One front wheel of a pool cleaner carries its corner of the chassis through this bearing. The axle must swing 2° each way, and it should change sides by itself whenever the cleaner reverses.

Distances run inboard from the floor of the wheel's cap recess.
- Wheel bore: from 0 to 20 mm, tapering from 12.42 mm at the inboard end to 12.00 mm at the recess.
- Axle: 8 mm stainless, which doesn't turn with the wheel. A retaining washer on its end sits 0.6 mm outboard of the recess floor.
- Chassis wall: from 25 to 27.5 mm. It has a level slot 12.3 mm high and 26.5 mm long with round ends, and its upper edge rests on the bearing.
- The wall also stops the wheel from moving inboard.
- Load: 18 N out of the water, at up to 40 rpm. Chlorinated water is the only lubricant.
- 30,000 a year.

The bearing has to grip the wheel, run on the axle and roll along a slot, so I make it one sleeve. Acetal runs on wet stainless steel without grease, and moulding gives the taper free.

The outside follows the wheel's bore 0.1 mm larger on diameter, for a press fit. Inboard of the wheel comes a collar 15.2 mm across. Its face stops at 24.3 mm, 0.7 mm short of the wall. At 2° the collar's edge moves only 7.6 × tan 2° = 0.27 mm, so it doesn't bind. Beyond it a 12 mm roller passes through the wall and 2 mm past it. Because it turns with the wheel, a reversal rolls it to the slot's other end.

The bore is 8.26 mm in the middle and opens to about 8.56 mm at the ends, since a core pin enters from each side. The mould parts at the back of the collar, which keeps the flash off the rolling surface.

CAD program (build123d, mm):

```python
"""Roller bush. The front left wheel's bush carries the chassis in the slot. It turns with its wheel, so each reversal rolls it to the slot's other end.

z = 0 is the wheel's outer face, 8 mm outboard of the cap recess's floor; inboard is -z."""

import math
from build123d import *

RIB_DRAFT = 0.6
GAP = 0.3
WHEEL_W = 28
WHEEL_FACE = 137
HUB_FLOOR = 8
AXLE_D = 8
BUSH_D = 12
CLIP_X = 104.7
ROLLER_END = 99.5    # from the cleaner's middle to the roller's inboard end, 2 mm past the wall


def tan(angle):
    return math.tan(math.radians(angle))


def bush_r(z):
    return BUSH_D / 2 - (z + HUB_FLOOR) * tan(RIB_DRAFT)


def bush(back, behind):
    """A bush that is pressed into a wheel; behind is its outline from the back end to the wheel's hub."""
    tight, bore, front = 0.05, AXLE_D / 2 + 0.13, -HUB_FLOOR + GAP
    with BuildPart() as sleeve:
        with BuildSketch(Plane.XZ):
            with BuildLine():
                Polyline((bore + 0.5, back), *behind, (bush_r(-WHEEL_W) + tight, -WHEEL_W), (bush_r(front - 0.4) + tight, front - 0.4), (BUSH_D / 2 - 0.4, front),
                         (bore + (front - back) / 200, front), (bore, (back + front) / 2), (bore + (front - back) / 200, back + 0.4), close=True)
            make_face()
        revolve(axis=Axis.Z)
    return sleeve.part


back, collar, r = ROLLER_END - WHEEL_FACE, CLIP_X - WHEEL_FACE, BUSH_D / 2

result = bush(back, [(r - 0.45, back), (r - 0.04, back + 0.5), (r, collar), (r + 1.6, collar), (r + 1.5, -WHEEL_W)])
```
